One of the two side walls of a mini excavator's digging arm; 1,000 a year.

Positions from the elbow pin, arm hanging, as forward / up in mm:
- Pivot sleeves, 45 mm outside, joined to both walls: elbow 0/0, rocker 19/−701, bucket 16/−785.
- Collars with 36 mm spigots: arm cylinder's rod 115/154, bucket cylinder's foot 153/−133.
- Cross ties of 14 mm: 133/88, 149/6 and 153/−74. A 28 mm tube: 12/−627.
- Two 6 mm plates welded between the walls: a flat one 3 mm inside the rear edge, and a front one from 62/40, by a bend at 101/−186, to 47/−765.
- The walls' outer faces are 80 mm apart.

Each cylinder can push with 49 kN, half of it on each wall. The bucket's edge sees 8.4 kN. Sleeves and collars must end up in line across the arm. Mud, stones and knocks.

Five pins run square to one plane, so a single flat plate can hold them all in position. It is laser-cut from S355, 8 mm thick. A cylinder's share of 24.5 kN presses a 36 mm spigot on 36 × 8 mm, which is 85 MPa.

The outline is drawn round the pins: 42 mm radius at the elbow, 32 at the bucket and 30 at the cylinders, which leaves 12 mm of plate round their spigot holes. The front edge bulges between the two cylinder pins, so the arm is deepest near the elbow, where bending is greatest, and tapers to the bucket. The rear edge is straight.

Holes for sleeves, collars, ties and tube are 0.3 mm larger than what goes through them. That lets the parts be lined up in a jig and welded. The accurate bores are machined afterwards, in the sleeves and collars.

CAD program (FreeCAD, mm):

```python
"""Arm side, from the elbow pin: x to the rear, y up."""

from math import asin, atan2, cos, degrees, radians, sin

import FreeCAD as App
import Part
from FreeCAD import Vector

SPIGOT_D = 36
SLEEVE_D = 45
WELD_GAP = 0.3
LUG_R = 30
SIDE_T = 8
ARM_EYE = (-115, 154)
ARM_HORN = (-153, -133)
ARM_ROCKER = (-19, -701)
ARM_TIP = (-16, -785)
ARM_HEEL_R = 42
ARM_TIP_R = 32
STAYS = [(-133, 88), (-149, 6), (-153, -74)]
STAY_D = 14
ARM_SOCKET = (-12, -627)
SOCKET_D = 28


def polar(length, angle):
    return Vector(length * cos(radians(angle)), length * sin(radians(angle)), 0)


def heading(a, b):
    return degrees(atan2(b.y - a.y, b.x - a.x))


def tangent(first, second):
    """The common tangent of two circles (centre, radius); a negative radius is a hollow."""
    (a, ra), (b, rb) = (Vector(*first[0]), first[1]), (Vector(*second[0]), second[1])
    right = heading(a, b) - degrees(asin((rb - ra) / (b - a).Length)) - 90
    return a + polar(ra, right), b + polar(rb, right)


def belt(*circles):
    """Straights and arcs anticlockwise round circles (centre, radius)."""
    following = circles[1:] + circles[:1]
    runs = [tangent(a, b) for a, b in zip(circles, following)]
    edges = []
    for (centre, radius), (a, b), (c, _) in zip(following, runs, runs[1:] + runs[:1]):
        middle = Vector(*centre) + polar(radius, heading(b, c) - 90)
        edges.append(Part.LineSegment(a, b).toShape())
        edges.append(Part.Arc(b, middle, c).toShape())
    return Part.Face(Part.Wire(edges))


def holes(points, diameter):
    return [Part.makeCylinder(diameter / 2, SIDE_T, Vector(x, y, 0)) for x, y in points]


def slot(point, length, width, angle):
    reach = polar((length - width) / 2, angle)
    centre = Vector(*point)
    return belt((centre - reach, width / 2), (centre + reach, width / 2)).extrude(Vector(0, 0, SIDE_T))


COLLAR_HOLE, SLEEVE_HOLE = SPIGOT_D + WELD_GAP, SLEEVE_D + WELD_GAP

plate = belt(
    ((0, 0), ARM_HEEL_R), ((-40, 105), -38), (ARM_EYE, LUG_R), ((316, -70), 500), (ARM_HORN, LUG_R), ((-122, -185), -18),
    (ARM_TIP, ARM_TIP_R)
).extrude(Vector(0, 0, SIDE_T))

result = plate.cut(
    holes([(0, 0), ARM_ROCKER, ARM_TIP], SLEEVE_HOLE)
    + holes([ARM_EYE, ARM_HORN], COLLAR_HOLE)
    + holes(STAYS, STAY_D + WELD_GAP)
    + holes([ARM_SOCKET], SOCKET_D + WELD_GAP)
    + holes([(11, -229), (-75, -155), (-61, -349), (8, -385), (-21, -584)], 10)
    + [slot(point, 30, 8, 78) for point in [(-42, -18), (-20, -85), (-74, -95)]]
)
Part.show(result)
```
